Design the shaft of a 46 N m, 2,000 rpm servo motor. Stations run rearward from the mounting face.

- Output: 32 mm, for a 70 mm hub from -79 to -9, with a 10 x 8 x 56 key centred at -40 and an M8 end thread.
- Lip seal for 36 mm, from -5 to 3.
- Bearing 40 x 18 from 10, with a circlip in front.
- Rotor core from 48 to 100, bore 42 mm (0 to 0.075 under), key 12 x 8 x 50, with a 5 mm ring at each end.
- Brake hub from 123.5, bore 30, 24 long, key 8 x 7 x 22, with a circlip behind.
- Bearing 25 x 15 from 187, with a circlip behind.
- Magnet holder: an 8.02 mm knurled shank, 10 long, in the end face at 205.5.

A belt pulls 1,600 N at -40, and 588 N pushes inward. The core must stay tight through reversals.

Everything slides on from one end or the other, so the diameters step down both ways from a 47 mm collar between front bearing and core. The collar is the stop for both.

The belt bends the shaft to about 17 MPa at the inner end of the output keyway (1,600 N x 28 mm / 2,650 mm³), and 46 N m adds 8 MPa of torsion (46,000 N mm / 5,860 mm³). C45 is ample, and it can be induction hardened where the seal's lip runs.

The core seat is 42.04 h6, so even the loosest sheet is 0.024 mm tight and the key does not rattle at reversals. Behind the core the shaft drops to 35 mm, so the core passes freely over it.

All three keyways lie on one side and are milled in one setting. Both ends have 60 degree centres, for turning and for grinding the seats. The bearing seats run slightly over size, so the inner rings sit tight.

The model, in build123d:

```python
"""Shaft."""

import math
from build123d import *

FLANGE_T = 17
HOUSING_L = 106
BRAKE_HOUSING_L = 60
BRAKE_HOUSING_AT = FLANGE_T + HOUSING_L
REAR_AT = BRAKE_HOUSING_AT + BRAKE_HOUSING_L
LEAD, EDGE, ROOT = 0.5, 0.3, 0.6  # lead-in chamfer, broken edge, radius at a turned shoulder
PITCH = {3: 0.5, 4: 0.7, 5: 0.8, 6: 1, 8: 1.25}
TAP_DRILL = {3: 2.5, 4: 3.3, 5: 4.2, 6: 5, 8: 6.8}
HUB_H = 6  # the motor's front shield stands this far out of the mounting face, round the shaft
FRONT_BEARING, FRONT_BEARING_AT = (40, 80, 18), 10  # 6208
RETAINER_AT = FRONT_BEARING_AT + FRONT_BEARING[2]
SHEET_T = 0.5
SHEETS = 104
STACK_L, STACK_AT = SHEETS * SHEET_T, 48
CORE_BORE = 42
CORE_PRESS = 0.04
RING_T = 5
REAR_BEARING, REAR_BEARING_AT = (25, 52, 15), REAR_AT + 4  # 6205
WAVE_AT = REAR_BEARING_AT + REAR_BEARING[2]
BRAKE_HUB_L = 24
BRAKE_HUB_AT = 123.5
SHAFT_D, SHAFT_OUT, TRACK_D = 32, 79, 36
SHOULDER_AT = -HUB_H - 3  # a pulley drawn home stays clear of the shield
END_THREAD, END_THREAD_L = 8, 25  # tapped 60 degree centre hole, to draw a pulley on
SEAT_FROM, COLLAR_D, NECK_D, HUB_SEAT_D = 4.3, 47, 35, 30
CORE_SEAT_FROM, CORE_SEAT_TO = STACK_AT - RING_T, STACK_AT + STACK_L + RING_T + 1
SHAFT_END = 205.5
KEYS = {"output": (10, 8, 56, -40), "core": (12, 8, 50, STACK_AT + STACK_L / 2), "brake": (8, 7, 22, BRAKE_HUB_AT + BRAKE_HUB_L / 2)}  # DIN 6885 A: width, height, length, station
KEY_SEATS, KEY_PROUD, KEY_PRESS = {"output": SHAFT_D, "core": CORE_BORE, "brake": HUB_SEAT_D}, 3, 0.02
CIRCLIPS = {40: (1.75, 37.5, 1.85, 6, 4.4, 5.6), 30: (1.5, 28.6, 1.6, 5, 3.5, 4.2), 25: (1.2, 23.9, 1.3, 4.4, 3, 3.6)}  # DIN 471: thickness, groove, its width, lug, back, gap
GROOVES_AT = {40: FRONT_BEARING_AT - CIRCLIPS[40][2], 30: BRAKE_HUB_AT + BRAKE_HUB_L, 25: WAVE_AT}
HOLDER_SHANK = 8
HOLDER_SHANK_L = 10


def slope(length, degrees):
    return length * math.tan(math.radians(degrees))


def outline(corners, plane=Plane.XY):
    """A sketch through corners, each sharp, rounded or chamfered."""
    area = sum(a[0] * b[1] - b[0] * a[1] for a, b in zip(corners, [*corners[1:], corners[0]]))
    with BuildSketch(plane) as sketch:
        Polygon(*[c[:2] for c in (corners if area > 0 else corners[::-1])], align=None)
        for size in sorted({c[2] for c in corners if len(c) > 2}):
            spots = [c for c in corners if c[2:] == (size,)]
            picked = [v for v in sketch.vertices() if any(math.dist((v.X, v.Y), c[:2]) < 1e-4 for c in spots)]
            fillet(picked, size) if size > 0 else chamfer(picked, -size)
    return sketch.sketch


def section(corners):
    """Half a section (r, z), to be revolved about z."""
    return outline(corners, Plane.XZ)


def drill_depth(d, thread):
    """Full-diameter depth of a blind hole under a thread of that length."""
    return thread + 2 * PITCH[d]


def tapped_hole(d, thread):
    """A blind tapped hole that enters at z = 0 and runs to -z, with its drill point."""
    r, deep = TAP_DRILL[d] / 2, drill_depth(d, thread)
    with BuildPart() as hole:
        revolve(section([(0, 0), (d / 2, 0), (d / 2, -thread), (r, -thread), (r, -deep), (0, -deep - slope(r, 31))]), Axis.Z)
    return hole.part


def facing(points, z, way):
    """Places on the plane z whose own z points along way (1 or -1)."""
    return [Location((x, y, z), (0 if way > 0 else 180, 0, 0)) for x, y in points]


def shaft_corners():
    """The shaft's skin from the tip to the rear end."""
    front, core, hub, rear = FRONT_BEARING[0] / 2, (CORE_BORE + CORE_PRESS) / 2, HUB_SEAT_D / 2, REAR_BEARING[0] / 2
    return [(SHAFT_D / 2, -SHAFT_OUT, -1), (SHAFT_D / 2, SHOULDER_AT, ROOT), (TRACK_D / 2, SHOULDER_AT, -EDGE), (TRACK_D / 2, SEAT_FROM, ROOT), (front, SEAT_FROM, -LEAD),
            (front, RETAINER_AT, ROOT), (COLLAR_D / 2, RETAINER_AT, -LEAD), (COLLAR_D / 2, CORE_SEAT_FROM, -LEAD), (core, CORE_SEAT_FROM, ROOT), (core, CORE_SEAT_TO), (NECK_D / 2, CORE_SEAT_TO + 4),
            (NECK_D / 2, BRAKE_HUB_AT, -LEAD), (hub, BRAKE_HUB_AT, ROOT), (hub, REAR_BEARING_AT, -EDGE), (rear, REAR_BEARING_AT, ROOT), (rear, SHAFT_END, -LEAD)]


def keyway_floor(name):
    return KEY_SEATS[name] / 2 + KEY_PROUD - KEYS[name][1]


HOLDER_BORE_L, HOLDER_DRILL = HOLDER_SHANK_L + 4, HOLDER_SHANK - 0.2

with BuildPart() as shaft:
    revolve(section([(0, -SHAFT_OUT), *shaft_corners(), (0, SHAFT_END)]), Axis.Z)
    for d, z in GROOVES_AT.items():
        _, root, wide, *_ = CIRCLIPS[d]
        revolve(section([(root / 2, z), (d / 2 + 1, z), (d / 2 + 1, z + wide), (root / 2, z + wide)]), Axis.Z, mode=Mode.SUBTRACT)
    for name, (wide, high, length, z) in KEYS.items():
        with BuildSketch(Plane((0, keyway_floor(name), z), x_dir=(0, 0, 1), z_dir=(0, 1, 0))):
            SlotOverall(length, wide - KEY_PRESS)
        extrude(amount=high, mode=Mode.SUBTRACT)
    with Locations(*facing([(0, 0)], -SHAFT_OUT, -1)):
        add(tapped_hole(END_THREAD, END_THREAD_L), mode=Mode.SUBTRACT)
        CounterSinkHole(3, END_THREAD / 2 + LEAD, depth=5, counter_sink_angle=60)
    with Locations((0, 0, SHAFT_END)):  # reamed seat of the magnet holder
        CounterSinkHole(HOLDER_SHANK / 2, HOLDER_SHANK / 2 + LEAD, depth=HOLDER_BORE_L, counter_sink_angle=60)
        Hole(HOLDER_DRILL / 2, depth=HOLDER_BORE_L + 1)

result = shaft.part
```
